- A thin tank wall has to be stiffened from the inside where a lifting hook is welded to its outside. There are two such places per transformer, so 2,000 are needed a year.
- Datum: the tank's axis and its lower edge. The wall's bore has a radius of 272.5 mm, and the wall is 2.5 mm thick.
- The hook is an upright plate 8 mm thick. Its root runs from 1031 to 1130 mm high.
- Load through that root: 2250 N upward and a moment of up to 194 N m, which pulls the wall outward at the root's lower end.
- Room: the core-and-coil rack is lowered past at a radius of 264 mm. At one of the places, a pressed seat in the wall begins 42 mm to the side of the hook's line.
- It sits at the surface of hot transformer oil.

The hook's edge would load a narrow line of 2.5 mm wall. A 5 mm plate behind it helps even if the two only bend as separate layers: (5³ + 2.5³) / (5 × 2.5²) makes them 4.5 times as strong as the wall alone. Its inner face is then at a radius of 267.4 mm, so the rack still passes with 3 mm to spare.

The pad is 150 mm high and centred at 1080 mm, so it runs about 25 mm past both ends of the hook's root. It is 80 mm wide, which stops about 2 mm short of the pressed seat.

A weld round the edge alone would let the wall lift off the pad's middle, just where the hook pulls. Three 12 mm holes, 45 mm apart, take plug welds directly behind the root.

Mild steel is laser-cut flat, rolled to the bore with 0.1 mm of play, and coated with the tank.

CAD program (build123d, mm):

```python
"""Hook pad. Welded inside the wall, round its edge and through its holes, it takes the hook's moment with slings up to 30 degrees from upright.
Its origin is on the tank's axis, 1080 mm above the tank's lower edge; z is up, and the hook's line is toward -y."""

from math import degrees, radians, sin, tan
from build123d import *

TANK_R = 275
WALL = 2.5
BORE_R = TANK_R - WALL
WELD_PLAY = 0.1
HOOK_PAD_W = 80
HOOK_PAD_H = 150
HOOK_PAD_T = 5
PLUG_WELD_D = 12
PLUG_WELD_PITCH = 45


def outline(points, plane=Plane.XY):
    """A closed outline through (u, v) or (u, v, corner radius)."""
    corners = []
    for before, point, after in zip([points[-1], *points], points, [*points[1:], points[0]]):
        here = Vector(point[:2])
        back, on = (Vector(before[:2]) - here).normalized(), (Vector(after[:2]) - here).normalized()
        radius, half = (point[2] if len(point) > 2 else 0), radians(back.get_angle(on)) / 2
        crown = here + (back + on).normalized() * (radius / sin(half) - radius) if radius else None
        corners.append((here + back * (radius / tan(half)), crown, here + on * (radius / tan(half))))
    with BuildSketch(plane) as sketch:
        with BuildLine():
            for (start, crown, end), following in zip(corners, [*corners[1:], corners[0]]):
                if crown is not None:
                    ThreePointArc(start, crown, end)
                if (following[0] - end).length > 1e-6:
                    Line(end, following[0])
        make_face()
    return sketch.sketch


def strip(points, thick, plane=Plane.XY):
    """The section of bent sheet along a middle line through (u, v) or (u, v, middle radius); bends are one thickness inside unless given."""
    spots = [Vector(p[:2]) for p in points]
    normals = [(b - a).normalized().rotate(Axis.Z, 90) for a, b in zip(spots, spots[1:])]
    sides = {1: [], -1: []}
    for point, spot, first, second in zip(points, spots, [normals[0], *normals], [*normals, normals[-1]]):
        turn = first.cross(second).Z
        radius = point[2] if len(point) > 2 else 1.5 * thick
        for side, edge in sides.items():
            at = spot + (first + second) * (side * thick / 2 / (1 + first.dot(second)))
            edge.append((at.X, at.Y, radius - side * thick / 2 * (1 if turn > 0 else -1) if abs(turn) > 1e-9 else 0))
    return outline(sides[1] + sides[-1][::-1], plane)


def discs(d, places, plane=Plane.XY):
    with BuildSketch(plane) as sketch:
        with Locations(*places):
            Circle(d / 2)
    return sketch.sketch


def make_pad(r, wide, high, thick):
    """A plate rolled to a middle radius; its origin is the tank's axis."""
    span = degrees(wide / r)
    with BuildPart() as pad:
        revolve(strip([(r, -high / 2), (r, high / 2)], thick, Plane.XZ.rotated((0, 0, -90 - span / 2))), Axis.Z, span)
    return pad.part


with BuildPart() as pad:
    add(make_pad(BORE_R - WELD_PLAY - HOOK_PAD_T / 2, HOOK_PAD_W, HOOK_PAD_H, HOOK_PAD_T))
    extrude(discs(PLUG_WELD_D, [(0, k * PLUG_WELD_PITCH) for k in (-1, 0, 1)], Plane.XZ), TANK_R, mode=Mode.SUBTRACT)

result = pad.part
```
